Three carriages run along one beam of a pipetting robot. Each is driven by its own motor, whose gear engages a common rack.

- Rack: stainless steel, module 1, 20 degree teeth, 6.35 mm wide. Its pitch line lies 12 mm from the motor's axis.
- Motor shaft: 5 mm in diameter with a flat 0.5 mm deep, ending 16 mm beyond the bracket's face. The rack's width begins 1 mm from that face.
- Torque up to 0.3 N m; carriage speed 350 mm/s, both ways, all day.
- Beyond the rack, the beam's underside lies 19 mm from the axis.
- The gear must come off for a motor change.
- 360 a year.

A pitch radius of 12 mm at module 1 means 24 teeth, which hob without undercut. The tooth force is 0.3 / 0.012 = 25 N. Over a 6.5 mm face that is 25 / (6.5 x 1 x 0.34), about 11 MPa at the root, so strength leaves the material open. I take free-cutting brass: it runs well against stainless steel, and the cheap pinion wears before the long rack does.

Hub and bore are turned in one set-up, so that the teeth run true to the shaft. The bore is reamed to 5.03 mm, a sliding fit. An M3 set screw on the shaft's flat holds the gear and lets it come off again. Removable thread locker keeps it from working loose as the drive reverses. The screw needs metal clear of the teeth, hence a hub 14 mm in diameter and 7.5 long on the side away from the motor, well clear of the beam.

The teeth are thinned by 0.08 mm, so the mesh can't bind where rack or bracket is slightly off.

CAD program (FreeCAD, mm):

```python
"""Pinion. The origin lies on the shaft's axis where hub and teeth meet; z points to the motor, and the bracket's face is at z = 7.5."""

import math
import FreeCAD as App
import Part
from FreeCAD import Vector

SLIP = 0.03
LEAD_IN = 0.3  # the chamfer at a reamed hole's mouth
Y_SHAFT = (5, 20)
MODULE = 1
PINION_TEETH = 24
PINION_W = 6.5
PINION_HUB = (14, 7.5)
PINION_BACKLASH = 0.08
UP = Vector(0, 0, 1)
LEFT = Vector(-1, 0, 0)


def ream(shape, point, way, d, deep, lead=LEAD_IN):
    """A fitting hole with a lead-in."""
    bore = Part.makeCylinder(d / 2, deep, point, way)
    mouth = Part.makeCone(d / 2 + lead, d / 2, lead, point, way)
    return shape.cut(bore).cut(mouth)


def tap(shape, point, way, d, deep):
    """A thread at its major diameter."""
    return shape.cut(Part.makeCylinder(d / 2, deep, point, way))


def involute(module, teeth, backlash):
    """The outline of a 20 degree spur gear with a tooth on +x."""
    pitch = module * teeth / 2
    base, root, tip = pitch * math.cos(math.radians(20)), pitch - 1.25 * module, pitch + module
    roll = lambda r: math.sqrt(max(r / base, 1) ** 2 - 1) - math.acos(min(base / r, 1))
    half = lambda r: (math.pi * module - 2 * backlash) / (4 * pitch) + roll(pitch) - roll(r)
    point = lambda r, angle: Vector(r * math.cos(angle), r * math.sin(angle), 0)
    edges = []
    for k in range(teeth):
        mid, after = 2 * math.pi * k / teeth, 2 * math.pi * (k + 1) / teeth
        right = [point(r, mid - half(r)) for r in (root, base, pitch, tip)]
        left = [point(r, mid + half(r)) for r in (tip, pitch, base, root)]
        edges.append(Part.LineSegment(right[0], right[1]).toShape())
        edges.append(Part.Arc(*right[1:]).toShape())
        edges.append(Part.Arc(right[3], point(tip, mid), left[0]).toShape())
        edges.append(Part.Arc(*left[:3]).toShape())
        edges.append(Part.LineSegment(left[2], left[3]).toShape())
        edges.append(Part.Arc(left[3], point(root, (mid + after) / 2), point(root, after - half(root))).toShape())
    return Part.Face(Part.Wire(edges))


pinion = involute(MODULE, PINION_TEETH, PINION_BACKLASH).extrude(UP * PINION_W)
hub = Part.makeCylinder(PINION_HUB[0] / 2, PINION_HUB[1], Vector(0, 0, -PINION_HUB[1]))
pinion = pinion.fuse(hub).removeSplitter()
pinion = ream(pinion, Vector(0, 0, -PINION_HUB[1]), UP, Y_SHAFT[0] + SLIP, PINION_W + PINION_HUB[1])
pinion = tap(pinion, Vector(PINION_HUB[0] / 2, 0, -PINION_HUB[1] / 2), LEFT, 3, PINION_HUB[0] / 2)

result = pinion.removeSplitter()
Part.show(result)
```
